A benchtop centrifuge of 143 kg stands on six feet, which must grip a smooth laboratory bench and soften vibration.

- The machine's floor is a 5 mm steel plate. Its underside lies 17 mm above the bench and has an M5 thread at each foot's centre.
- One of the compressor's M5 screws ends 2 mm below this plate, 18 mm from the centre of the right front foot.
- The machine's back is 36 mm behind the centres of the rear feet. No foot may stick out behind it.
- On an uneven bench only three feet may carry the machine. One of them then stands alone in the front or rear row. The weight lies about midway between the rows, so this foot bears half of it: 143 x 9.81 / 2 = 700 N.
- No metal may touch the bench.
- Spilled 70% ethanol can reach the feet.
- We need 7,200 a year.

Grip, damping and ethanol together point to EPDM rubber, compression moulded in one piece.

The foot is 17 mm high and 64 mm across at the top, which keeps it 4 mm inside the machine's back. Inside its 8 mm edge radius a flat ring of about 1,530 mm² stands on the bench. With three feet loaded it sees up to 700 / 1,530 = 0.46 MPa.

An M5 screw with a washer holds it from below. The recess for them is 9 mm deep. With a 1 mm washer and a 5 mm head, the screw stays 3 mm above the bench, so the rubber can give before metal touches. Above the recess 8 mm of rubber remain between washer and floor plate, with a 5.6 mm hole for the screw.

The flat top has no room for the compressor screw, which would dig 2 mm into the right front foot. The foot can be fitted at any angle, so room for the screw's end would have to be a groove all round. With 1 mm of play on each side it would be 7 mm wide and take away rubber over half of the ring that stands on the bench. The top therefore stays flat, and the compressor's designer is asked to put two 1 mm washers under that screw's head. Its end is then flush with the plate's underside and still fills the 5 mm of thread.

The mould parts at the top face. The outside therefore narrows to 63 mm where the edge radius begins, and the recess widens from 15 to 16 mm toward its mouth, so the foot pulls off cavity and core.

CAD program (OpenSCAD, mm):

```openscad
// Foot.

$fn = 192;

FOOT_H = 17;
FOOT_D = 64;

bottom_r = FOOT_D / 2 - 1;
edge_r = 8;
draft = atan((FOOT_D / 2 - bottom_r) / FOOT_H);

// Points of an arc about c, from angle a0 to a1.
function arc(c, r, a0, a1, n = 24) =
    [for (i = [0:n]) let (a = a0 + (a1 - a0) * i / n) c + r * [cos(a), sin(a)]];

// Centre of the rounding between the underside and the drafted wall.
edge_c = [bottom_r + edge_r * tan(draft) - edge_r / cos(draft), edge_r];

// A solid of revolution about z from its half section (r, z).
rotate_extrude()
    polygon(concat(
        [[8, 0]],
        arc(edge_c, edge_r, -90, -draft),
        [[FOOT_D / 2, FOOT_H], [2.8, FOOT_H], [2.8, 9], [7.5, 9]]
    ));
```
